Between its wheels, a delivery vehicle needs a panel that closes the right side below the lockers. Coordinates: x from mid-length, y from the centre plane, z from the ground.

- Outer face at y = 410, flush with its neighbours, which begin at x = ±519.
- Above, it rests on a deck (top at z = 532, edge at y = 405) with 3.3 mm screw holes at x = ±190 and ±380, y = 384.
- Below, it meets the underside of a tray's lip at z = 200, which reaches y = 389 and x = ±137, with such holes at x = ±80, y = 381. The tray's sides hang lower, at x = ±147, but end at y = 370.
- Wheel arches continue those of the neighbours: radius 246 about x = ±405, z = 230.
- A roller track crosses the deck beyond x = ±478.
- Two ultrasonic sensors need 20 mm holes at x = -176 and 211, z = 505.
- Spray, stones, knees. 100 a year.

Straight bends along the whole length suit a press brake, and a hundred panels a year don't repay a forming tool. I use 2 mm 5052-H32, which folds well and resists salt; it is powder-coated after its cut edges have been brushed.

The panel is 1,036 mm long, which leaves 1 mm to each neighbour. At the top a flange turns in over the deck to y = 375, and at the bottom a slope and a lip turn in under the tray. Both take 4.2 mm tapping screws through 4.8 mm holes, so the panel comes off without touching the frame. The folds also stiffen the flat between them.

The arches are cut in the flat sheet. They leave the lower lip only between x = ±159, where the tray is, and 58 mm of height over the wheels. The top flange is notched beyond x = ±472, 6 mm clear of the roller track.

The model, in FreeCAD:

```python
"""Skirt right."""

import math

import FreeCAD as App
import Part
from FreeCAD import Vector

AXLE_X = 405
HALF_W = 410
SEAM_X = 519
ARCH_Z, ARCH_R = 230, 246
DECK_Z = 530
SHEET = 2
PASS = 4.8
ROLLER_X = 490


def outline(points):
    """A closed face through corners (point, radius); a radius of 0 leaves the corner sharp."""
    corners = []
    for i, (p, radius) in enumerate(points):
        if not radius:
            corners.append([p])
            continue
        a = (points[i - 1][0] - p).normalize()
        b = (points[(i + 1) % len(points)][0] - p).normalize()
        half = a.getAngle(b) / 2
        reach = radius / math.tan(half)
        middle = p + (a + b).normalize() * (radius / math.sin(half) - radius)
        corners.append([p + a * reach, middle, p + b * reach])
    edges = []
    for corner, following in zip(corners, corners[1:] + corners[:1]):
        if len(corner) == 3:
            edges.append(Part.Arc(*corner).toShape())
        edges.append(Part.makeLine(corner[-1], following[0]))
    return Part.Face(Part.Wire(edges))


def fold(start, end, t, path):
    """Bent sheet, drawn along x. The path is one face; the metal lies to its left, inside the bends."""
    points = [Vector(start, y, z) for y, z in path]
    ways = [(b - a).normalize() for a, b in zip(points, points[1:])]
    near, far = [], []
    for i, (p, a, b) in enumerate(zip(points, ways[:1] + ways, ways + ways[-1:])):
        q = p + Vector(1, 0, 0).cross(a + b) * (t / (1 + a.dot(b)))
        bent = 0 < i < len(points) - 1
        near.append((p, 2 * t if bent else 0))
        far.append((q, t if bent else 0))
    return outline(near + far[::-1]).extrude(Vector(end - start, 0, 0))


def arch(x):
    """The wheel arch cutter: round above the axle, straight down below it."""
    left, right = Vector(x - ARCH_R, 360, ARCH_Z), Vector(x + ARCH_R, 360, ARCH_Z)
    top = Part.Arc(left, Vector(x, 360, ARCH_Z + ARCH_R), right).toShape()
    sides = Part.makePolygon([right, Vector(x + ARCH_R, 360, 150), Vector(x - ARCH_R, 360, 150), left])
    return Part.Face(Part.Wire([top] + sides.Edges)).extrude(Vector(0, 60, 0))


SONAR_D = 20
SIDE_SONARS = [(-176, 505), (211, 505)]
SKIRT_SCREW_X, SKIRT_SCREW_Y, SILL_SCREW_X, SILL_LIP_Z = (-380, -190, 190, 380), 384, (-80, 80), 200
GUIDE_NOTCH_X = ROLLER_X - 18

skirt = fold(1 - SEAM_X, SEAM_X - 1, SHEET, [(374, SILL_LIP_Z - SHEET), (394, SILL_LIP_Z - SHEET), (HALF_W, 224), (HALF_W, DECK_Z + 2 * SHEET), (375, DECK_Z + 2 * SHEET)])
for s in (-1, 1):
    skirt = skirt.cut(arch(s * AXLE_X))
    notch_x = min(s * GUIDE_NOTCH_X, s * 600)
    skirt = skirt.cut(Part.makeBox(600 - GUIDE_NOTCH_X, 60, 603 - DECK_Z, Vector(notch_x, 360, DECK_Z - 3)))
for x, z in SIDE_SONARS:
    skirt = skirt.cut(Part.makeCylinder(SONAR_D / 2, 20, Vector(x, 400, z), Vector(0, 1, 0)))
for x in SKIRT_SCREW_X:
    skirt = skirt.cut(Part.makeCylinder(PASS / 2, 10, Vector(x, SKIRT_SCREW_Y, DECK_Z)))
for x in SILL_SCREW_X:
    skirt = skirt.cut(Part.makeCylinder(PASS / 2, 12, Vector(x, SKIRT_SCREW_Y - 3, 190)))

result = skirt.removeSplitter()
Part.show(result)
```
